The fixed shaft of a robot's folding neck hangs between two ribs. A hub at each end holds it, put in from outside after the neck is in place.

Datum: the rib's outer face, depth inward.
- Rib: 4.76 thick, hole 30.3, four M4 threads on R19, at 45° to the shaft's flats.
- Right shaft end: 15 diameter, 11 across flats from depth 22.8 out to 14.3. An M5 screw with a 15 washer draws it tight. It takes 12 N m.
- Left end: 15 diameter out to depth 23.7, then a 10.5 pin out to 12.9, with the same screw and washer. It needs 0.9 of end play each way and takes no torque.
- The neck turns round the hub with a 36 opening. A sensor lies at depth 30.2.
- A 5 mm cable with its plug already fitted crosses beside the left shaft end, inside the 30 hole.
- The way in is 47 wide.
- Both sides together: 2,000 a year.

One hub can serve both ends if its seat takes either flats or a pin. The web is 9 thick, with an opening 11.06 across flats. Next to it, toward the neck, a bore of 15.06 carries the shaft at either end. On the right the shaft's shoulder is drawn against it. On the left the pin is longer than the web, which leaves the 0.9 of play each way.

At 12 N m the flats press with about 80 MPa at their edges over 8.5 of length, well inside what 6061-T6 stands. The four M4 screws share 12/0.019 = 630 N, about 160 N each.

The body is turned to 30, with a 46 flange 3.5 thick that passes the 47 opening. It reaches 28.8 inward and stops short of the sensor.

The cable's plug could not pass a bore, so an open groove 8 wide is milled along the side. Its floor is 9.5 from the axis. The cable lies below the hub's outline, and at least 1.5 of wall remains beside the shaft's bore. The hub is anodised black.

The model, in FreeCAD:

```python
"""Pivot hub. z runs outward along the shaft's axis, and the rib's outer face is at z = 96.76, so a depth in the brief is 96.76 - z."""

import FreeCAD as App
import Part
from FreeCAD import Vector
from math import cos, radians, sin

PLATE = 4.76
CLEAR_4 = 4.5
RIB_X = 92
RIB_OUT_X = RIB_X + PLATE
SHAFT_D = 15
SHAFT_FLATS = 11
HUB_D, HUB_IN_X, HUB_WEB, HUB_FIT, HUB_SINK_D, HUB_FLANGE_D, HUB_FLANGE_T, HUB_SCREW_R = 30, 68, (74, 83), 0.06, 15.5, 46, 3.5, 19
GROOVE_W, GROOVE_FLOOR = 8, 9.5  # the loom lies in an open groove of the hub
LEAD_IN = 0.4


def polar(r, angle, about=(0, 0)):
    return (about[0] + r * cos(radians(angle)), about[1] + r * sin(radians(angle)))


def bores(points, d, z0, z1):
    return [Part.makeCylinder(d / 2, z1 - z0, Vector(x, y, z0)) for x, y in points]


HUB_SCREWS = [polar(HUB_SCREW_R, a) for a in (45, 135, 225, 315)]

HUB_OUT_X, HUB_SOCKET = RIB_OUT_X + HUB_FLANGE_T, (SHAFT_D + HUB_FIT, SHAFT_FLATS + HUB_FIT)

bore, flats = HUB_SOCKET

# Body: chamfered end, barrel and flange
hub = Part.makeCone(HUB_D / 2 - 0.8, HUB_D / 2, 0.8, Vector(0, 0, HUB_IN_X))
hub = hub.fuse(Part.makeCylinder(HUB_D / 2, RIB_OUT_X - HUB_IN_X - 0.8, Vector(0, 0, HUB_IN_X + 0.8)))
hub = hub.fuse(Part.makeCylinder(HUB_FLANGE_D / 2, HUB_FLANGE_T, Vector(0, 0, RIB_OUT_X)))

# Shaft socket: round up to the web, with two flats through it
socket = Part.makeCylinder(bore / 2, HUB_WEB[1] - HUB_IN_X, Vector(0, 0, HUB_IN_X))
for y in (flats / 2, -flats / 2 - bore):
    socket = socket.cut(Part.makeBox(2 * bore, bore, HUB_WEB[1] - HUB_WEB[0], Vector(-bore, y, HUB_WEB[0])))
lead_in = Part.makeCone(bore / 2 + LEAD_IN, bore / 2, LEAD_IN, Vector(0, 0, HUB_IN_X))

# Sink for the screw head
for sink in bores([(0, 0)], HUB_SINK_D, HUB_WEB[1], HUB_OUT_X):
    hub = hub.cut(sink)
hub = hub.cut(lead_in)
hub = hub.cut(socket)

groove = Part.makeBox(HUB_D, GROOVE_W, HUB_OUT_X, Vector(GROOVE_FLOOR, -GROOVE_W / 2, 0))
hub = hub.cut(groove)

for screw in bores(HUB_SCREWS, CLEAR_4, RIB_OUT_X, HUB_OUT_X):
    hub = hub.cut(screw)

result = hub
Part.show(result)
```
